Design the outer terminal of an 85 A diode, 300,000 a year: it takes the cable on an M3.5 screw or by solder, makes contact with a 2 mm copper lead from inside, and closes the top of the gas-tight case. Measured from the mounting face, it stands in a cup of 3.2 mm bore with its floor at 11.2 mm and its edge at 12.1 mm, while the lead comes up the axis to 17 mm; the cable eye must be 6.1 to 6.7 mm wide with a 3.8 to 4.1 mm hole, and its tip at most 25.4 mm up. The cable pulls 90 N upwards or 20 N sideways at 23 mm, and before the lead is fitted the part goes through a furnace at 980 °C, followed by a hold at 480 °C.

Pure copper would leave the furnace dead soft. CuCr1Zr hardens again in the 480 °C hold, to about 200 MPa of yield by estimate, and still conducts well.

The lower end is a 3.1 mm post with a 2.2 mm socket. With 20 N at 23 mm it sees 100 MPa at the cup's edge. The socket is blind and ends at 17 mm, 2 mm below the eye's hole, so squeezing the lug on the lead makes a contact and has nothing to seal.

From 13.5 mm the round changes to a flat 1 mm thick, with 0.25 mm of skin over the lead. The crease at 15.7 mm is 4.8 mm wide and bends to about 190 MPa, where coining hardens it.

The eye is 6.5 mm wide with a 4 mm hole at 21 mm. The tip is at 25.4 mm, on the limit, so tolerance must run downwards. Socket and blade are cold-formed from wire.

The part in FreeCAD (millimetres):

```python
"""Terminal lug. Heights count from the seat."""

import FreeCAD as App
import Part
from FreeCAD import Vector

POST_D = 3.1
POST_Z, SOCKET_D, SOCKET_Z, SKIN = 11.2, 2.2, 17, 0.25  # lower end; the socket's bore, its end and its wall in the flat
SHOULDER_Z, CREASE_Z, EYE_Z, TIP_Z = 13.5, 15.7, 21, 25.4
SHOULDER_W, CREASE_W, EYE_W, TIP_W = 2.5, 4.8, 6.5, 5.6  # the flat's width at those heights
FLAT_T, FLAT_EDGE_R, EYE_D = 1, 0.45, 4  # DO-203AB eyelet
SHOULDER = (0, 0, 0), (0.4, 0.1, 0.08), (0.75, 0.4, 0.45), (1, 0.8, 1.1)  # shares of rise, spread and squeeze from round to flat


def crimp(d, inset, top):
    """A round of diameter d from the shoulder up to `top`, as the crimp leaves it, `inset` under the lug's skin."""
    t = FLAT_T - 2 * inset
    sections = []
    for rise, spread, squeeze in SHOULDER:
        center = Vector(0, 0, SHOULDER_Z + rise * (CREASE_Z - inset / 2 - SHOULDER_Z))
        ellipse = Part.Ellipse(center, (d + spread * (CREASE_W - 2 * inset - d)) / 2, (d - squeeze * (d - t)) / 2)
        sections.append(Part.Wire([ellipse.toShape()]))
    shoulder = Part.makeLoft(sections, True, False, False, 8)

    points = [Vector(SHOULDER_W / 2 - inset, 0, SHOULDER_Z), Vector(CREASE_W / 2 - inset, 0, CREASE_Z),
              Vector(EYE_W / 2 - inset, 0, EYE_Z), Vector(TIP_W / 2 - inset, 0, TIP_Z)]
    curve = Part.BSplineCurve()
    curve.interpolate(points)
    edge = curve.toShape()
    bottom, tip = [Part.makeLine(end, Vector(-end.x, 0, end.z)) for end in (points[0], points[-1])]
    face = Part.Face(Part.Wire([edge, tip, edge.mirror(Vector(0, 0, 0), Vector(1, 0, 0)), bottom]))
    flat = face.extrude(Vector(0, t / 2, 0)).fuse(face.extrude(Vector(0, -t / 2, 0))).removeSplitter()
    long_edges = [e for e in flat.Edges
                  if isinstance(e.Curve, Part.BSplineCurve) and abs(e.CenterOfMass.y) > t / 4]
    flat = flat.makeFillet(FLAT_EDGE_R - inset, long_edges)

    crimped = shoulder.fuse(flat).removeSplitter()
    above = Part.makeBox(2 * EYE_W, 2 * EYE_W, TIP_Z, Vector(-EYE_W, -EYE_W, top))
    return crimped.cut(above)


lug = Part.makeCylinder(POST_D / 2, SHOULDER_Z - POST_Z, Vector(0, 0, POST_Z))
lug = lug.cut(Part.makeCylinder(SOCKET_D / 2, SHOULDER_Z - POST_Z, Vector(0, 0, POST_Z)))
lug = lug.fuse(crimp(POST_D, 0, TIP_Z)).removeSplitter()
lug = lug.cut(crimp(SOCKET_D, SKIN, SOCKET_Z))
lug = lug.cut(Part.makeCylinder(EYE_D / 2, 2 * FLAT_T, Vector(0, -FLAT_T, EYE_Z), Vector(0, 1, 0)))

result = lug.removeSplitter()
Part.show(result)
```
